The wheel of a 5:1 spur stage turns a small propeller shaft and also passes the propeller's lift into the lower bearing. We need 400,000 a year.

Take z = 0 at the lower bush's underside, on the rotor axis, z up. The shaft's knurled end, 1.8 mm over its crests, runs from z = -0.1 down to -3.2. The pinion is nylon with 14 teeth, module 0.3, 20 degrees, shift +0.3, on 12.6 mm centres, and spans z = -5.1 to -0.9. The motor's housing overhangs the wheel at z = -0.9. The pod's floor is at z = -3.6, with a 5.4 mm hole on the axis. Ribs leave 10.9 mm of radius.

Worst load: 4 mN m at 6,450 rpm with 0.32 N of lift. The centres may be off by 0.1 mm either way.

Seventy teeth at module 0.3 give a pitch radius of 10.5 mm and a tooth force of 4 / 10.5 = 0.38 N. A 1.6 mm face in moulded acetal carries that, and acetal slides well on the bush above.

The profile is shifted by -0.45, a little more than the pinion's +0.3 takes back. With 0.03 mm off each tooth's thickness, the mesh still has play when the centres close by 0.1 mm. The tip radius is 10.67 mm, just inside the ribs.

To save rotating mass, six spokes 1.2 mm wide join a thin rim to the hub. The hub is 4.2 mm across and 4 mm long, and dips into the floor's hole. That gives a 3.1 mm deep bore of 1.75 mm, a press on the knurl. Its lower end is closed, so the shaft bottoms there, and the gate can sit on the axis without leaving a weld line in the stressed hub.

CAD program (build123d, mm):

```python
"""Main gear. z = 0 is the hub's closed lower end, 4.1 below the lower bush's underside; GEAR_Z and SHAFT_Z count from a level 2.5 above that underside."""

import math
from build123d import *

ON_FLOOR = (Align.CENTER, Align.CENTER, Align.MIN)
MODULE = 0.3
GEAR_TEETH = 70
BACKLASH = 0.03
GEAR_SHIFT = -0.45
KNURL_D = 1.8
KNURL_PRESS = 0.05
SHAFT_Z = (-5.7, 17)
GEAR_Z, GEAR_W, GEAR_RIM_Z, GEAR_RIM_R, GEAR_HUB_D, GEAR_HUB_L, GEAR_SPOKES = -6.6, 1.6, 1.2, 9.1, 4.2, 4, 6


def turned(angle):
    return Vector(math.cos(math.radians(angle)), math.sin(math.radians(angle)))


def teeth(count, shift):
    """The outline of an involute spur gear of 20 degrees, with a tooth on +x."""
    pressure, pitch = math.radians(20), MODULE * count / 2
    base, tip, root = pitch * math.cos(pressure), pitch + MODULE * (1 + shift), pitch - MODULE * (1.25 - shift)
    involute = lambda r: math.tan(a := math.acos(min(base / r, 1))) - a
    half = lambda r: math.degrees((MODULE * (math.pi / 2 + 2 * shift * math.tan(pressure)) - BACKLASH) / (2 * pitch) + involute(pitch) - involute(r))
    radii, edges = (root, (max(root, base) + tip) / 2, tip), []
    for k in range(count):
        at = 360 * k / count
        rise, fall = ([turned(at + way * half(r)) * r for r in radii] for way in (-1, 1))
        edges += [Edge.make_three_point_arc(*rise), Edge.make_line(rise[2], fall[2]), Edge.make_three_point_arc(*fall[::-1]), Edge.make_line(fall[0], turned(at + 360 / count - half(root)) * root)]
    return Face(Wire(edges))


with BuildPart() as gear:
    with BuildSketch(Plane.XY.offset(GEAR_RIM_Z)):
        add(teeth(GEAR_TEETH, GEAR_SHIFT))
        Circle(GEAR_RIM_R, mode=Mode.SUBTRACT)
    extrude(amount=GEAR_W)
    with BuildSketch(Plane.XY.offset(GEAR_RIM_Z + 0.2)), PolarLocations(0, GEAR_SPOKES):
        Rectangle(GEAR_RIM_R + 0.3, 1.2, align=(Align.MIN, Align.CENTER))
    extrude(amount=GEAR_W - 0.4)
    Cylinder(GEAR_HUB_D / 2, GEAR_HUB_L, align=ON_FLOOR)
    with Locations((0, 0, GEAR_HUB_L)):
        Hole((KNURL_D - KNURL_PRESS) / 2, GEAR_Z + GEAR_HUB_L - SHAFT_Z[0])
    chamfer(gear.edges().group_by(Axis.Z)[-1], 0.2)

result = gear.part
```
